- A cross rail between two cabinet uprights 740.5 mm apart. Each hutch uses three, so 1200 a year.
- The uprights are bored 12 mm deep for 8 × 30 dowels, 14 and 46 mm behind the rail's front face, at its mid-height.
- Hardest place: glued under the front of an 18 mm MDF worktop, 430 deep, that carries 300 N. The worktop must not sag onto a drawer front 3 mm below it.
- In that place a drawer box passes 23 mm below the worktop.
- In the other two places, doors overlap the lower part of the rail's front face by 7.5 mm or more, and 8 mm bumpers stick there.
- Kitchen damp.

Alone, the worktop would sag 300 × 740.5³ / (48 × 3000 × 209,000) = 4 mm, more than the gap. The rail must add stiffness in very little height, so I want a stiff wood with its grain along the span: beech, at about 12,000 N/mm², four times MDF.

A section 60 wide and 18 high, glued along its length, brings the sag down to about 0.7 mm and leaves 5 mm above the drawer box. Creep will add to that, so it needs a load test.

The 18 mm front face is also high enough for the bumpers. One plain board therefore serves all three places: sawn to 740.5 × 60 × 18, bored 20 mm deep in each end for two dowels, and varnished. Two of the three are glued along their top face, one under the worktop and one under the upper cabinet's top. On these that face stays bare, as glue does not hold on varnish. Two dowels to an end stop it from twisting.

The model, in FreeCAD:

```python
"""Long rail."""

import FreeCAD as App
import Part
from FreeCAD import Vector

WIDTH = 1173
T = 18  # thickness of the cabinet's boards and of this beech rail
OVERHANG = 6
GAP = 3
INNER_X = WIDTH / 2 - OVERHANG - T
DOOR_W = (2 * INNER_X - 4 * GAP) / 3
COLUMN = DOOR_W + GAP
DIVIDER_X = COLUMN / 2
WIDE = INNER_X + DIVIDER_X - T / 2
DOWEL = (8, 30)
DOWEL_IN = 12  # depth of a dowel's hole in a board's face
RAIL_W, RAIL_DOWELS = 60, (14, 46)


def end_depth(dowel):
    return dowel[1] - DOWEL_IN + 2


length = WIDE
front = 0
rear = RAIL_W
dowel_ys = RAIL_DOWELS

p = Part.makeBox(length, rear - front, T, Vector(-length / 2, front, -T / 2))
for s in (-1, 1):
    holes = [
        Part.makeCylinder(
            DOWEL[0] / 2,
            end_depth(DOWEL),
            Vector(s * length / 2, y, 0),
            Vector(-s, 0, 0),
        )
        for y in dowel_ys
    ]
    p = p.cut(holes)

result = p
Part.show(result)
```
